Background: a robot's camera head stands on a column of aluminium box section, 60 mm across the robot and 35 mm fore and aft, with 3 mm walls. This part is the column's foot.

Requirements:

- Join the column, centred, for good.
- Stand on a flat deck with a beam below it, which has four 9 mm holes for M8 bolts at x ±46 and y ±33 from the column's centre (x across).
- Leave room to turn 13 mm hexagon heads from above beside the column.
- Bear 200 N m fore and aft: an 8 kg head, 0.5 m up, at 5 g.
- Stay dry under a cover. No cable passes through it.
- 100 a year; no tooling.

A permanent joint to an aluminium column means a weld, so the foot is a plate of 5052, which welds well. It is laser-cut with its holes and needs no other work before welding.

The bolts are 66 mm apart fore and aft, so two of them pull 200/0.066 = 3.0 kN together. Their line lies 15.5 mm from the column's face. Over the plate's 120 mm width at 6 mm thick, that is 47 N m on 720 mm³, or 65 MPa. Annealed 5052, as left beside a weld, yields at about 90 MPa.

The outline is 120 × 94 mm, which puts 14 mm of plate round each hole's centre, and the corners have an 8 mm radius. The bolt heads stay at least 8 mm clear of the column, enough for a weld bead and a socket.

The part in OpenSCAD (millimetres):

```openscad
// Mast base.

$fn = 96;

PLATE_T = 6;
MAST_BOLTS = [92, 66];
SIDES = [1, -1];  // left, right
CLEAR_M8 = 9;
eps = 0.5;

module grid(dx, dy, z = 0) {
    for (i = SIDES, j = SIDES)
        translate([i * dx / 2, j * dy / 2, z])
            children();
}

// A centred rectangle with round corners.
module panel(size, radius, inset = 0) {
    offset(r = radius)
        square([size[0] - 2 * (inset + radius), size[1] - 2 * (inset + radius)], center = true);
}

// A hole that runs down from the origin and opens both faces.
module drill(d, depth) {
    translate([0, 0, -depth - eps])
        cylinder(d = d, h = depth + 2 * eps);
}

difference() {
    linear_extrude(PLATE_T)
        panel(MAST_BOLTS, 8, -14);
    grid(MAST_BOLTS[0], MAST_BOLTS[1], PLATE_T)
        drill(CLEAR_M8, PLATE_T);
}
```
